Two copper strips on a robot's rear wall touch the charging dock at 29.2 V and 4 A. This part holds them and insulates them from the wall.

Datum: the inner face of the 1.21 mm steel wall, midway between the strips. The strips lie level, 10 mm above and below. Each is 79.8 x 10.8 mm with round ends and 12 mm thick, and its face must stand 5.5 mm outside the datum. It has two M4 threads in its back, 50 mm apart. Brass sleeves, 6 mm across and 3.5 long, carry screw force and current to cable lugs behind.

The wall has two round-ended slots, 83.8 x 14.8 mm, and two M3 studs 95 mm apart at mid-height, with a weld collar 4.5 mm across and 1 high. If the robot fails to stop, it presses on the dock with 280 N. Dry indoor use; 300 robots a year.

Acetal insulates, mills cleanly and needs no mould, which 300 pieces would not repay. The block is 106 x 40 x 10 mm and lies behind the wall.

Two bosses, 83 x 14, pass through the wall's slots with 0.4 mm to spare all round and stand 2.5 mm outside it. Their 1.5 mm rims keep the copper off the steel. The strips sit in pockets 0.2 mm larger than themselves and 6.5 mm below the datum, so their faces stand 1.8 mm proud of the rims and meet the dock first.

The pockets leave a floor of 3.5 mm, the length of the sleeves, which fit in 6.1 mm holes. The screws thus clamp on brass and not on plastic that creeps.

Pressed with 280 N, the block bends between the studs with 3.9 N m. The 18 mm of full-depth section beside the pockets alone keeps this to 13 MPa. Shallow counterbores clear the studs' weld collars.

CAD program (CadQuery, mm):

```python
"""Contact block."""

import cadquery as cq

CLEAR = {3: 3.4, 4: 4.5, 5: 5.5, 6: 6.6, 8: 9}  # ISO 273 medium clearance holes
STRIP = (79.8, 10.8, 12)
STRIP_PITCH = 20
STRIP_PLAY = 0.2
STRIP_SCREWS = 50
SLEEVE_HOLE = 6.1
BOSS = (83, 14, 3.7)
BLOCK, BLOCK_R, BLOCK_POCKET, BLOCK_STUDS, STUD_RELIEF = (106, 40, 10), 3, 6.5, 95, (5, 1.5)

block = (
    cq.Workplane("XY")
    .rect(*BLOCK[:2])
    .extrude(-BLOCK[2])
    .edges("|Z")
    .fillet(BLOCK_R)
    .faces(">Z")
    .workplane(origin=(0, 0, 0))
    .rarray(1, STRIP_PITCH, 1, 2)
    .slot2D(*BOSS[:2])
    .extrude(BOSS[2])
    .faces(">Z")
    .workplane(origin=(0, 0, 0))
    .rarray(1, STRIP_PITCH, 1, 2)
    .slot2D(STRIP[0] + STRIP_PLAY, STRIP[1] + STRIP_PLAY)
    .cutBlind(-(BLOCK_POCKET + BOSS[2]))
    .copyWorkplane(cq.Workplane("XY"))
    .rarray(STRIP_SCREWS, STRIP_PITCH, 2, 2)
    .hole(SLEEVE_HOLE)
    .copyWorkplane(cq.Workplane("XY"))
    .rarray(BLOCK_STUDS, 1, 2, 1)
    .cboreHole(CLEAR[3], STUD_RELIEF[0], STUD_RELIEF[1])
)

result = block
```
